- Fingertip of a robot hand that grasps light objects, up to 0.2 kg in the whole hand.
- It turns on a 2 mm steel pin held in the fork of the bone before it. The fork is 13 mm wide, its slot 5.6 mm, its cheeks 6 mm in radius.
- It bends up to 90° toward the palm. When straight, its shoulder rests on a stop that ends 6.3 mm beyond the pin, on the back.
- Two cords end in it: a 0.8 mm one of braided polyethylene on the palm side that pulls 10 N, at peak 20 N, and a 1 mm elastic one on the back. Both enter 4.3 mm from the pin's axis.
- A foam grip pad, 9 × 13 mm and 2 mm thick, needs a seat on the palm side.
- Quantity: eight a year.

The grip pad decides the section. The palm side stays flat with small 2.4 mm corners, while the back has 5.6 mm corners like a finger. The tip ends 22 mm from the pin. Its sides and back are rounded there, but the flat runs right to the end, so the pad supports a pinch.

A 5 mm tongue with a 2.3 mm bore turns freely on the pin. The shoulder begins 6.5 mm out, so it clears the cheeks and meets the stop with 0.2 mm to spare when the finger is straight.

The cords end here, so their 1.6 mm channels stop short of the tip, which stays smooth. At 10 N and 4.3 mm the curling cord gives 43 N mm, which solid PA12 of this section hardly notices. Printing in powder forms the rounded tip, pocket and channels together. The channels must be cleared of powder before the cords go in, above all the elastic cord's, which is blind.

In a blind channel nothing would hold the curling cord against its peak of 20 N: glue hardly grips polyethylene, and there is no room for a knot. So its channel opens into a pocket in the palm side, 3 mm wide and 3 mm deep, from 14 to 18 mm beyond the pin, where the cord is knotted before the pad covers it. The knot is about 2.4 mm thick, three times the cord, so it fits the pocket but can't enter the channel. It bears on 2.5 mm² round the channel's mouth, which makes 8 MPa at the peak, and PA12 stands 40 MPa. To renew the cord, the pad must come off. The elastic cord is glued. Its channel stops 16 mm from the pin, which leaves 0.9 mm under the back. If it ran on to 4 mm short of the tip, it would end only 0.3 mm under the rounded back, too thin to print soundly.

CAD program (CadQuery, mm):

```python
"""Tip link."""

import cadquery as cq

LINK_W = 13
LINK_T = 12
LINK_TONGUE = 5
LINK_PIN = 2
LINK_LENGTHS, LINK_ROUND, KNUCKLE_ROUND = (28, 22, 22), 5.6, 2.4
LINK_CORD_X = 4.3
TIP_POCKET = (3, 3, 14, 18)  # for the curling cord's knot, under the pad: width, depth, from and to beyond the pin

length = LINK_LENGTHS[2]

root = LINK_T / 2 + 0.5
link = (
    cq.Workplane("XY", origin=(0, 0, -length))
    .rect(LINK_T, LINK_W)
    .extrude(length - root)
    .edges("|Z and >X").fillet(LINK_ROUND)
    .edges("|Z and <X").fillet(KNUCKLE_ROUND)  # the tip keeps a flat for its pad
)

front = (
    cq.Workplane("YZ", origin=(-LINK_T, 0, 0))
    .polyline([(-7, 9), (-7, -length - 0.2), (7, -length - 0.2), (7, 9)]).close()
    .extrude(2 * LINK_T)
    .edges("|X").fillet(6)
)
side = (
    cq.Workplane("XZ", origin=(0, LINK_W, 0))
    .polyline([(-16, 9), (-16, -length - 0.1), (6.5, -length - 0.1), (6.5, 9)]).close()
    .extrude(2 * LINK_W)
    .edges("|Y").fillet(8)
)
link = link.intersect(front).intersect(side)

width, depth, start, end = TIP_POCKET
pocket = (
    cq.Workplane("XY", origin=(-LINK_T / 2 - 1, 0, -end))
    .box(depth + 1, width, end - start, centered=(False, True, False))
)
link = link.cut(pocket)  # the curling cord's channel opens into it

tongue = (
    cq.Workplane("XZ", origin=(0, LINK_TONGUE / 2, 0))
    .polyline([(-3.3, 3.6), (3.3, 3.6), (3.3, -root - 1), (-3.3, -root - 1)]).close()
    .extrude(LINK_TONGUE)
    .edges("|Y").fillet(2.5)
)
cord_ways = (
    cq.Workplane("XY", origin=(0, 0, 6 - length))
    .pushPoints([(-LINK_CORD_X, 0), (LINK_CORD_X, 0)])
    .circle(1.6 / 2)
    .extrude(length - 6 - root + 1)
)
pin = cq.Workplane("XZ", origin=(0, 4, 0)).circle((LINK_PIN + 0.3) / 2).extrude(8)

result = link.union(tongue).cut(cord_ways).cut(pin)
```
